A drone motor's rotor hangs on a short shaft in two bearings, in the open and often wet, with up to 110 N of lift pulling it upwards at 6,200 rpm. Measured down from the top of the aluminium bell that it carries, the shaft is pressed into the bell's bore, 10 mm wide and 7 mm long; two bearings of 10 mm bore and 6 mm width lie at 7 to 13 mm and 25 to 31 mm with a loose spacer between them, and a 1.5 mm washer with an M4 × 8 screw must clamp this stack against the bell from below. The propeller hub above has a 14 mm bore to be centred, and its own screws into the bell carry the torque; 1,800 shafts a year are needed.

The torque bypasses this shaft, so its work is to align, to clamp and to hold the lift. Stainless steel 303 resists the wet and turns easily. Journal, press seat and thread are cut in one chucking, which keeps them on one axis.

The journal is 10 mm with a transition fit, so the bearings slide on with little force. Only the last 6 mm below the head are 10.04 mm, and that length holds in the bell.

A head of 13.94 mm, 3 mm high, stands above the bell. It centres the hub in its 14 mm bore, and its ledge catches the bell under lift if the press fit should slip.

The lower end stops 30.2 mm down, 0.8 mm short of the bearing's face. The washer therefore tightens on the inner ring and not on the shaft. The M4 thread is 8 mm deep; the screw uses 5.7 mm of it.

The model, in CadQuery:

```python
"""Motor shaft. z points up, and the top of the bell lies at z = 42."""

import cadquery as cq

TAP_DRILL = {3: 2.5, 4: 3.3}
BEARING_ID = 10
BEARING_W = 6
BEARING_Z = (11, 29)
BELL_TOP = 42
BEARING_TOP = BEARING_Z[1] + BEARING_W
SHAFT_HEAD = 14
SHAFT_PRESS = 0.04
SHAFT_SHORT = 0.8
SHAFT_FOOT = BEARING_Z[0] + SHAFT_SHORT


def spun(profile):
    """A solid of revolution about z from (radius, z) corners."""
    return cq.Workplane("XZ").polyline(profile).close().revolve(360, (0, 0, 0), (0, 1, 0))


def tapped(size, thread, drilled):
    """A blind tapped hole that runs up from z = 0."""
    core = TAP_DRILL[size] / 2
    return spun([(0, 0), (size / 2, 0), (size / 2, thread), (core, thread), (core, drilled), (0, drilled + 0.6 * core)])


SHAFT = [(0, SHAFT_FOOT), (BEARING_ID / 2 - 0.4, SHAFT_FOOT), (BEARING_ID / 2, SHAFT_FOOT + 0.4), (BEARING_ID / 2, BEARING_TOP + 0.5), ((BEARING_ID + SHAFT_PRESS) / 2, BEARING_TOP + 1),
         ((BEARING_ID + SHAFT_PRESS) / 2, BELL_TOP), (SHAFT_HEAD / 2 - 0.03, BELL_TOP), (SHAFT_HEAD / 2 - 0.03, BELL_TOP + 2.5), (SHAFT_HEAD / 2 - 0.5, BELL_TOP + 3), (0, BELL_TOP + 3)]
SHAFT_THREAD = (8, 11)

result = spun(SHAFT).cut(tapped(4, *SHAFT_THREAD).translate((0, 0, SHAFT_FOOT)))
```
